Under each of the four motors of a 32 g quadcopter goes one of these, 800,000 a year, to stand on, to close the motor's holder from below and to lead its wires away. With the datum on the motor's axis at ground level and the arm's pivot toward -x, the 6 mm can ends at z 7.45, and its holder is 8 mm across from z 12.6 to 23.5 with a catch on each of the ±y sides, 1 mm wide, standing out 0.55 mm, with a flat top at z 21.0. Two 0.5 mm leads leave the can's lower end and must reach the arm's underside at z 16.2 on the -x side; in a 1 m fall one foot may take the whole landing, and an optional guard has to clip on near the ground.

It has to snap over two catches without screws, so I choose PP, which bends further than ABS before it whitens. Two straps 3.5 mm wide and about 1.05 mm thick rise beside the holder, and windows in them drop over the catches. Each strap spreads 0.47 mm over some 8.7 mm, as the catch's corners meet its hollow face. It is curved like the holder, so its inner edges lie 0.81 mm from the neutral axis: 3 x 0.81 x 0.47 / 8.7² = 1.5 % strain, which PP bears.

A ring inside the cup stands under the can's rim at z 7.45, while the cup's edge stays 0.1 mm below the holder. A landing therefore goes into the steel can first. Below the ring is a chamber where the leads turn.

They rise in a duct on the pivot's side, about 1.35 mm wide for the 1.0 mm pair. The sole is rounded, and two 1 mm pips at z 5 give the guard its hold. The mould's halves form the straps' windows, and one slide draws up out of the cup and duct.

The part in CadQuery (millimetres):

```python
"""Foot."""

import math
import cadquery as cq

SMALL_WALL = 1.05
DRAFT = 1.0
PLAY = 0.1  # a side, between mouldings
SEAM = 16.2
POD_D = 8.0
POD_BOTTOM = 12.6
POD_TOP = 23.5
CATCH_W = 1.0
CATCH_TOP = 21.0
CATCH_PLAY = 0.2
FOOT_D, FOOT_H, SOLE_R = 6.6, 2.4, 1.4
STRAP_W, STRAP_TOP, STRAP_FOOT_R, STRAP_WINDOW_H = 3.5, 23.7, 4.3, 4.0
PIP_Z, PIP_D = 5.0, 1.0  # where a guard clips on
DUCT_W, DUCT_DEPTH, DUCT_FLOOR = 1.6, 4.7, 3.9
MOTOR_D = 6.0
MOTOR_L = 15.0
MOTOR_Z = POD_TOP - SMALL_WALL


def tan(angle):
    return math.tan(math.radians(angle))


def foot_room(top):
    """The inside of a foot up to that height: the leads' chamber, the motor's seat, the room between the straps, and the duct."""
    can, pod, seat, cup = MOTOR_D / 2 + 0.05, POD_D / 2 + 0.02, MOTOR_Z - MOTOR_L, POD_BOTTOM - PLAY
    lean = tan(DRAFT * 0.6)
    room = (
        cq.Workplane("XZ")
        .polyline([(0, SMALL_WALL), (FOOT_D / 2 - SMALL_WALL - 0.7, SMALL_WALL), (FOOT_D / 2 - SMALL_WALL, SMALL_WALL + 0.7), (can - 0.45, seat), (can, seat), (can + (cup - seat) * lean, cup),
                   (pod, cup), (pod + (top - cup) * lean, top), (0, top)])
        .close()
        .revolve(360, (0, 0), (0, 1))
    )
    length, width, height = DUCT_DEPTH - 0.1, DUCT_W - 0.25, top - DUCT_FLOOR
    duct = (
        cq.Workplane("XY", origin=(-length / 2, 0, DUCT_FLOOR))
        .rect(length, width)
        .workplane(offset=height)
        .rect(length + 2 * height * lean, width + 2 * height * lean)
        .loft(ruled=True)
    )
    return room.union(duct)


def make_foot():
    """Origin on the motor's axis at floor level; the duct looks toward the pivot, on -x."""
    cup, strap = POD_BOTTOM - PLAY, POD_D / 2 + SMALL_WALL + 0.03
    # Straps
    straps = (
        cq.Workplane("XZ")
        .polyline([(0, FOOT_H), (STRAP_FOOT_R, FOOT_H), (strap, cup), (strap + 0.12, STRAP_TOP - 0.3), (strap - 0.2, STRAP_TOP), (0, STRAP_TOP)])
        .close()
        .revolve(360, (0, 0), (0, 1))
        .intersect(cq.Workplane("XY").box(STRAP_W, 3 * strap, STRAP_TOP, centered=(True, True, False)))
    )
    pips = (
        cq.Workplane("XY", origin=(0, 0, PIP_Z))
        .pushPoints([(0, side * (STRAP_FOOT_R - 0.05)) for side in (-1, 1)])
        .sphere(PIP_D / 2)
    )
    # Cup and sole
    body = (
        cq.Workplane("XZ")
        .moveTo(0, 0)
        .lineTo(FOOT_D / 2 - SOLE_R, 0)
        .tangentArcPoint((FOOT_D / 2, SOLE_R), relative=False)
        .lineTo(FOOT_D / 2, FOOT_H - 0.4)
        .lineTo(POD_D / 2 - 0.3, FOOT_H + 0.4)
        .lineTo(POD_D / 2 + 0.01, MOTOR_Z - MOTOR_L)
        .lineTo(POD_D / 2 + 0.01, cup)
        .lineTo(0, cup)
        .close()
        .revolve(360, (0, 0), (0, 1))
    )
    # Duct
    duct_l = DUCT_DEPTH + SMALL_WALL + 0.03
    duct = (
        cq.Workplane("XY", origin=(-duct_l, 0, DUCT_FLOOR - SMALL_WALL))
        .box(duct_l, DUCT_W + 2 * SMALL_WALL, SEAM - PLAY - DUCT_FLOOR + SMALL_WALL, centered=(False, True, False))
        .edges("|Y and <X and <Z")
        .fillet(0.8)
    )
    # Windows for the pod's catches
    windows = (
        cq.Workplane("XY", origin=(0, 0, CATCH_TOP + CATCH_PLAY - STRAP_WINDOW_H))
        .box(CATCH_W + 3 * PLAY, 3 * strap, STRAP_WINDOW_H, centered=(True, True, False))
    )
    return straps.union(pips).union(body).union(duct).cut(foot_room(STRAP_TOP + 1)).cut(windows)


result = make_foot()
```
